Needed: 1,200 a year of a small part that sits under the lower bearing of a drone motor and turns with its shaft. It passes the propeller's pull into the bearing and houses a rubber ring that preloads it.

Heights from the motor's mounting face:
- Bearing underside at 2.2 mm. Its inner ring is 4 mm bore by 5.6 mm outside, with 0.15 mm chamfers; the fixed parts begin at 5.9 mm. Only the inner ring may be touched.
- The shaft is 3.99 mm and ends at 0.2 mm, where a flat steel washer, 8 mm across, is screwed to it.
- The rubber ring is 4 mm inside with a 1.5 mm cord. It lies on that washer and must be squeezed by 0.3 mm.
- If thrust, up to 13 N, overcomes the rubber, the shaft may rise 0.3 mm at most.
- The fixed bore around it all is 8.99 mm.

Two jobs in 2 mm of height suggest a single cup: a hub toward the bearing, and a rim round the rubber. It is turned from phosphor bronze bar, which rubs well against steel and doesn't rust.

The hub is 5.4 mm across and 0.3 mm high. It bears on the inner ring and stands the rest of the cup clear of the fixed parts. Full thrust gives 13 N over 8.4 mm², or 1.6 MPa. The hole is 4.1 mm, so the cup slides on the shaft and lets the preload through.

The floor is 0.5 mm thick and ends at 1.4 mm height. That leaves 1.2 mm above the washer for the 1.5 mm cord, the wanted squeeze. The cup is 0.9 mm deep, so its rim stands 0.3 mm off the washer and the shaft can't rise further. The rubber stops it just before the rim does: its 30.5 mm³ are more than the 29.6 mm³ left round the shaft at 0.9 mm height, so it packs solid at a rise of about 0.27 mm.

Inside it is 7.6 mm, with 0.3 mm round the rubber for it to bulge. Outside it is 8.4 mm, which clears the fixed bore by 0.3 mm.

The model, in build123d:

```python
"""Thrust washer."""

from build123d import *

LOWER_BEARING_Z = 2.2
CUP_D, CUP_BORE, CUP_DEPTH = 8.4, 7.6, 0.9  # a cup for the rubber ring; its rim is 0.3 off the steel washer, which limits the shaft's rise
CUP_HUB_D, CUP_HUB_H, CUP_HOLE, CUP_FLOOR_T = 5.4, 0.3, 4.1, 0.5  # its hub bears on the inner ring alone
CUP_FLOOR_Z = LOWER_BEARING_Z - CUP_HUB_H - CUP_FLOOR_T


def section(points):
    """Half the section of a turned piece, from (diameter, z) points."""
    return Face(Wire.make_polygon([(d / 2, 0, z) for d, z in points]))


back_z, rim_z = LOWER_BEARING_Z - CUP_HUB_H, CUP_FLOOR_Z - CUP_DEPTH
with BuildPart() as washer:
    revolve(section([(CUP_HOLE, LOWER_BEARING_Z), (CUP_HUB_D, LOWER_BEARING_Z), (CUP_HUB_D, back_z), (CUP_D, back_z), (CUP_D, rim_z), (CUP_BORE, rim_z), (CUP_BORE, CUP_FLOOR_Z), (CUP_HOLE, CUP_FLOOR_Z)]), Axis.Z)

result = washer.part
```
